Please design the front end of the box that holds the torque-sensing springs of a powered knee. Datum: knee axis, x forward, y up, z outward.

- Frame face: z = 37, with M4 clearance holes at (25.5, 59.75), (40, 59.75) and (40, 116.25), and a 3 mm dowel at (32.75, 59.75).
- Two 6 mm rods run along x at y = 75.25 and 100.75, z = 49.75. They end at x = 42, tapped M3.
- On each rod sit an outer spring, 24.5 outside, and an inner one of 14.3 bore. Both end at x = 43.5.
- A slider's 13.6 mm tubes must stop at x = 39.5.
- A stop bridge rests at z = 67.5, with a dowel at x = 24.5 and an M4 screw at x = 31. A cover lug has an M3 screw at x = 40.5. All are at y = 59.75.
- The housing's inside is at x = 46.5. A lever sweeps to x = 18.5 at y = 60.

The springs push with 340 N at rest, and with anything from almost nothing to 670 N as the knee works; the bridge adds up to about 1,000 N at the knee's end stop. 120 a year.

Springs that press at every step need a stiff seat, and rods and springs must line up. So wall and posts are one piece of 7075-T6, milled from both sides, drilled along its edges and anodised.

The wall is 4 mm thick and ends at x = 45.5, 1 mm inside the housing. Sockets 24.8 across and 2 deep centre the outer springs. Spigots 14.0 across centre the inner ones, and their faces at x = 39.5 stop the slider. Each spigot holds a rod in a seat 2.5 deep, with a countersunk M3 hole behind it.

A socket's rim would be thin at the wall's edges and between the rods, so it is cut open there. The posts are hollowed to 25.5, which leaves the coils 0.5 mm a side.

The lower post rises to z = 67.5 for the bridge and starts at x = 21, clear of the lever. Threads for frame, bridge and lug go into the posts, where there is depth for them.

The part in CadQuery (millimetres):

```python
"""Front spring wall."""

import cadquery as cq

PITCH = {2: 0.4, 2.5: 0.45, 3: 0.5, 4: 0.7, 5: 0.8, 6: 1}
CLEAR = {2: 2.4, 2.5: 2.9, 3: 3.4, 4: 4.5, 5: 5.5, 6: 6.6}
SINK = 2.24  # ISO 10642 head over thread diameter
FRAME_TOP = 37
LEVER_Z = (62.5, 66.5)
PIVOT_Y = 88
ROD_D, ROD_Z, ROD_PITCH = 6, (FRAME_TOP + LEVER_Z[0]) / 2, 25.5  # the lever pushes the slider midway between the rods
ROD_SEAT = 2.5
SLIDER_TOP = 62
SPRING_OD = 24.5
INNER_OD = 18.3
INNER_WIRE = 2
SEAT_L, SEAT_PLAY = 2, 0.3  # each end of each spring is centred over at least this length, with this play on its diameter
SPIGOT_D = INNER_OD - 2 * INNER_WIRE - SEAT_PLAY  # centres the inner spring, on wall and slider
SOCKET_D, SOCKET_MOUTH = SPRING_OD + SEAT_PLAY, 12  # in the wall: centres the outer spring, and is cut open where its rim would be thin
POST_RELIEF_D = SPRING_OD + 1  # the posts are hollowed beside the coils
BOX_HALF, BOX_INSIDE = 45.5, 41.5
BOX_Y = (56, 63.5, 112.5, 120)
BOX_Z = (SLIDER_TOP, 67.5)  # walls, lower posts
BOX_POST_X = (21, 35)  # lower and upper post
LOW_POST_Y, HIGH_POST_Y = sum(BOX_Y[:2]) / 2, sum(BOX_Y[2:]) / 2
WALL_SCREWS, WALL_DOWEL = [(25.5, LOW_POST_Y), (40, LOW_POST_Y), (40, HIGH_POST_Y)], (32.75, LOW_POST_Y)
STOP_DOWEL, STOP_SCREW, LUG_SCREW = [(x, LOW_POST_Y) for x in (24.5, 31, 40.5)]
SOCKET_FLOOR, SPIGOT_FACE = BOX_INSIDE + SEAT_L, BOX_INSIDE - SEAT_L


def block(xs, ys, zs):
    size = (xs[1] - xs[0], ys[1] - ys[0], zs[1] - zs[0])
    return cq.Workplane("XY").box(*size, centered=False).translate((xs[0], ys[0], zs[0]))


def between_rods(x):
    """A workplane facing +x, centred midway between the rods."""
    return cq.Workplane("YZ", origin=(x, PIVOT_Y, ROD_Z))


def at_rods(x):
    return between_rods(x).rarray(ROD_PITCH, 1, 2, 1)


def reamed(part, face, spots, diameter, depth):
    return part.copyWorkplane(face).pushPoints(spots).cskHole(diameter, diameter + 2 * 0.3, 90, depth)


def core_depth(thread, depth):
    return depth + 2 * PITCH[thread]


def blind_tapped(part, face, spots, thread, depth):
    part = part.copyWorkplane(face).pushPoints(spots).hole(thread, depth)
    return part.copyWorkplane(face).pushPoints(spots).hole(thread - PITCH[thread], core_depth(thread, depth))


BLIND = 7  # thread depth of the blind M3 holes
DOWEL_DEPTH = 5
BOX_THREAD = 8
ROD_END = SPIGOT_FACE + ROD_SEAT

low, high = BOX_Z
shoulder = (BOX_Y[3], ROD_Z + 4)
crest = (PIVOT_Y + ROD_PITCH / 2 + 6, low)
step = (BOX_Y[1], low)
side = [(BOX_Y[0], FRAME_TOP), (BOX_Y[3], FRAME_TOP), shoulder, crest, step, (BOX_Y[1], high), (BOX_Y[0], high)]
wall = (
    cq.Workplane("YZ", origin=(BOX_POST_X[0], 0, 0))
    .polyline(side)
    .close()
    .extrude(BOX_HALF - BOX_POST_X[0])
)
for (y, z), radius in [(shoulder, 3), (crest, 6), (step, 3.2)]:
    middle = ((BOX_POST_X[0] + BOX_HALF) / 2, y, z)
    wall = wall.edges(cq.selectors.NearestToPointSelector(middle)).fillet(radius)

# only the middle of each round end reaches into a post
relief = (
    between_rods(0)
    .slot2D(ROD_PITCH + POST_RELIEF_D, POST_RELIEF_D)
    .extrude(BOX_INSIDE)
    .intersect(between_rods(0).rect(3 * ROD_PITCH, POST_RELIEF_D / 2).extrude(BOX_INSIDE))
)
wall = (
    wall.cut(block((0, BOX_INSIDE), BOX_Y[1:3], (FRAME_TOP, high)))
    .cut(block((0, BOX_POST_X[1]), BOX_Y[2:], (FRAME_TOP, high)))
    .cut(relief)
)

# sockets of the outer springs
sockets = (
    at_rods(BOX_INSIDE)
    .circle(SOCKET_D / 2)
    .extrude(SEAT_L)
    .union(at_rods(BOX_INSIDE).rect(SOCKET_MOUTH, 2 * SOCKET_D).extrude(SEAT_L))
    .union(between_rods(BOX_INSIDE).rect(ROD_PITCH, SOCKET_MOUTH).extrude(SEAT_L))
)
spigots = at_rods(SPIGOT_FACE).circle(SPIGOT_D / 2).extrude(SOCKET_FLOOR - SPIGOT_FACE)
wall = wall.cut(sockets).union(spigots)

inside = cq.Workplane("ZY", origin=(SPIGOT_FACE, PIVOT_Y, ROD_Z))
wall = reamed(wall, inside, [(0, -ROD_PITCH / 2), (0, ROD_PITCH / 2)], ROD_D, ROD_SEAT)
wall = (
    wall.copyWorkplane(between_rods(BOX_HALF))
    .rarray(ROD_PITCH, 1, 2, 1)
    .cskHole(CLEAR[3], SINK * 3, 90, BOX_HALF - ROD_END)
)

underside = cq.Workplane("YX", origin=(0, 0, FRAME_TOP))  # local points are (y, x)
top = cq.Workplane("XY", origin=(0, 0, high))
wall = blind_tapped(wall, underside, [(y, x) for x, y in WALL_SCREWS], 4, BOX_THREAD)
wall = reamed(wall, underside, [WALL_DOWEL[::-1]], 3, DOWEL_DEPTH + 1)
wall = reamed(wall, top, [STOP_DOWEL], 3, DOWEL_DEPTH + 1)
wall = blind_tapped(wall, top, [STOP_SCREW], 4, BOX_THREAD + 1)
wall = blind_tapped(wall, top, [LUG_SCREW], 3, BLIND)

result = wall
```
